- Links an air cylinder's rod to the beam that draws a load port's door back and forth.
- Datum: the beam's front end face, 20 mm wide and 50 mm high.
- The rod runs parallel to the beam, in its middle plane, 28 mm above its top.
- The rod carries a spool: neck Ø9 and 8.1 mm wide, between Ø15 collars. The neck begins in the plane of the beam's end face and runs forward.
- The beam has rails of its own. Rod and rails may be 0.4 mm out of line, and no side load may reach the rod.
- Cylinder and spool are lowered in from above.
- Force: 118 N toward the beam, 63 N away from it.
- Yearly need: 300.

A fork that is open at the top lets the spool drop in and leaves it free sideways. Its slot is 10 mm wide for the 9 mm neck, so the rod can stray 0.5 mm each way. The plate is 8 mm thick in the 8.1 mm groove, which keeps lost motion to 0.1 mm.

The bracket is a flat piece of 6061-T6, milled to 20 mm wide like the beam, with 5 mm prongs. Two M5 screws, 16 mm apart, hold it to the beam's end. Their 5.5 mm holes would let it sit 0.25 mm off, which leaves the rod 0.25 mm on one side where it may need 0.4 mm. So the bracket is set flush with the beam's sides and pushed down on its screws before they are tightened.

The rod pulls 37 mm above the upper screw. Counting the whole lever to that hole, where 14.5 × 8 mm of section is left, 118 N gives 4.4 N m and 28 MPa. That is low for this alloy, so the bracket needs no rib.

The part in build123d (millimetres):

```python
"""Rod bracket, drawn where it stands in the machine: the beam's end face lies at y = -173, from z = -31 to z = 19 and with its middle at x = 0; front is -Y."""

import math
from itertools import product as every
from typing import NamedTuple
from build123d import *

UP, DOWN, FRONT, REAR, LEFT, RIGHT = (Vector(v) for v in ((0, 0, 1), (0, 0, -1), (0, -1, 0), (0, 1, 0), (-1, 0, 0), (1, 0, 0)))
ZERO = Vector(0, 0, 0)
HIGH = (Align.CENTER, Align.CENTER, Align.MAX)
CUT = Mode.SUBTRACT
PITCH = {2.5: 0.45, 3: 0.5, 4: 0.7, 5: 0.8, 6: 1, 8: 1.25, 12: 1.75}
CLEAR = {2.5: 2.9, 3: 3.4, 4: 4.5, 5: 5.5, 6: 6.6, 8: 9}
COUNTERBORE = {3: 6.5, 4: 8, 5: 10, 6: 11, 8: 15}
FLAT_HEAD = 2.24  # ISO 10642: head diameter over thread diameter


def both(half, middle=0):
    return (middle - half, middle + half)


def spots(x, y, z):
    """Every point that these coordinates give; each is one number or several."""
    return [Vector(p) for p in every(*[v if isinstance(v, tuple) else (v,) for v in (x, y, z)])]


def on(points, way=UP, along=None, at=ZERO):
    """A place at each point, with its z along way and its x along along; at is the datum of the points."""
    along = along or (REAR if abs(way.X) > 0.99 else RIGHT - way * way.X)
    return [Plane(at + p, x_dir=along, z_dir=way).location for p in points]


def bore(points, way, d, depth, at=ZERO):
    """Holes into a face that looks along way."""
    with Locations(*on(points, way, at=at)):
        Cylinder(d / 2, depth, align=HIGH, mode=CUT)


def blind_thread(points, way, m, depth, at=ZERO):
    """Tapped holes, drilled three pitches deeper than their thread."""
    bore(points, way, m, depth, at)
    bore(points, way, round(m - PITCH[m], 1), depth + 3 * PITCH[m], at)


class Screws(NamedTuple):
    """A pattern of screws. The points lie in the joint face, way points to the heads, grip is what they clamp, sink the counterbore."""

    kind: str
    m: float
    length: float
    points: list
    way: Vector
    grip: float
    sink: float = 0

    def heads(self, sunk=0):
        return [p + self.way * (self.grip - sunk) for p in self.points]

    def clear(self, at=ZERO):
        bore(self.heads(), self.way, CLEAR[self.m], self.grip, at)
        if self.sink:
            bore(self.heads(), self.way, COUNTERBORE[self.m], self.sink, at)
        if self.kind == "Flat":
            with Locations(*on(self.heads(), self.way, at=at)):
                Cone(self.m / 2, FLAT_HEAD * self.m / 2, (FLAT_HEAD - 1) * self.m / 2, align=HIGH, mode=CUT)

    def tap(self, at=ZERO, through=0):
        if through:
            bore(self.points, self.way, self.m, through, at)
        else:
            blind_thread(self.points, self.way, self.m, math.ceil(2 * (self.length - self.grip + self.sink + 1.5 * PITCH[self.m])) / 2, at)


class Guide(NamedTuple):
    """Catalogue sizes of a profile rail and its carriage."""

    rail_w: float
    rail_h: float
    waist: float
    pitch: float
    m: float
    sink: float
    height: float
    gap: float
    width: float
    length: float
    block: float
    holes_along: float
    holes_across: float
    deep: float

    def holes(self, centres, along, across):
        return [c + along * a + across * b for c in centres for a in both(self.holes_along / 2) for b in both(self.holes_across / 2)]


MINI_15 = Guide(15, 10, 12.6, 40, 3, 4.5, 16, 4, 32, 42.1, 26.7, 20, 25, 4)
RETRACT_STROKE = 50
PLATE_T = 12
SHELF_TOP = -55
SLIDE_T = 8
SLIDE_UNDER = SHELF_TOP + MINI_15.height
RAM_Z = 47
RAM_L = 97
RAM_NOSE = 6
RAM_SPARE = 5  # stroke left over at each end, so that the bumpers stop the slide and set the door flush
RAM_TIP = RAM_L + RAM_NOSE + RAM_SPARE + RETRACT_STROKE
ROD_END = -PLATE_T - RAM_TIP
ROD_BRACKET_T, SPOOL_D, SPOOL_NECK, SPOOL_FLANGE, SPOOL_FLOAT = 8, 15, 9, 3, 0.5  # the rod's spool floats in a fork, so that the rails put no side load on it
BEAM_W = 20
BEAM_H = 50
BEAM_UNDER = SLIDE_UNDER + SLIDE_T
BEAM_Z = BEAM_UNDER + BEAM_H / 2
BEAM_NOSE = ROD_END - SPOOL_FLANGE
ROD_BRACKET_SCREWS = Screws("Cap", 5, 16, spots(0, BEAM_NOSE, (BEAM_Z, BEAM_Z + 16)), FRONT, ROD_BRACKET_T)


def wall(y):
    """The upright plane at y, with x and z as they are; it looks to the front."""
    return Plane.XZ.offset(-y)


def span(u, v, r=0, mode=Mode.ADD):
    """A rectangle between two pairs of coordinates, in the sketch being drawn."""
    with Locations((sum(u) / 2, sum(v) / 2)):
        if r:
            RectangleRounded(abs(u[1] - u[0]), abs(v[1] - v[0]), r, mode=mode)
        else:
            Rectangle(abs(u[1] - u[0]), abs(v[1] - v[0]), mode=mode)


with BuildPart() as bracket:
    with BuildSketch(wall(BEAM_NOSE)):
        span(both(BEAM_W / 2), (BEAM_Z - 10, RAM_Z + SPOOL_D / 2), 3)
        SlotCenterPoint((0, RAM_Z + SPOOL_D), (0, RAM_Z), SPOOL_NECK + 2 * SPOOL_FLOAT, mode=CUT)
    extrude(amount=ROD_BRACKET_T)
    ROD_BRACKET_SCREWS.clear()

result = bracket.part
```
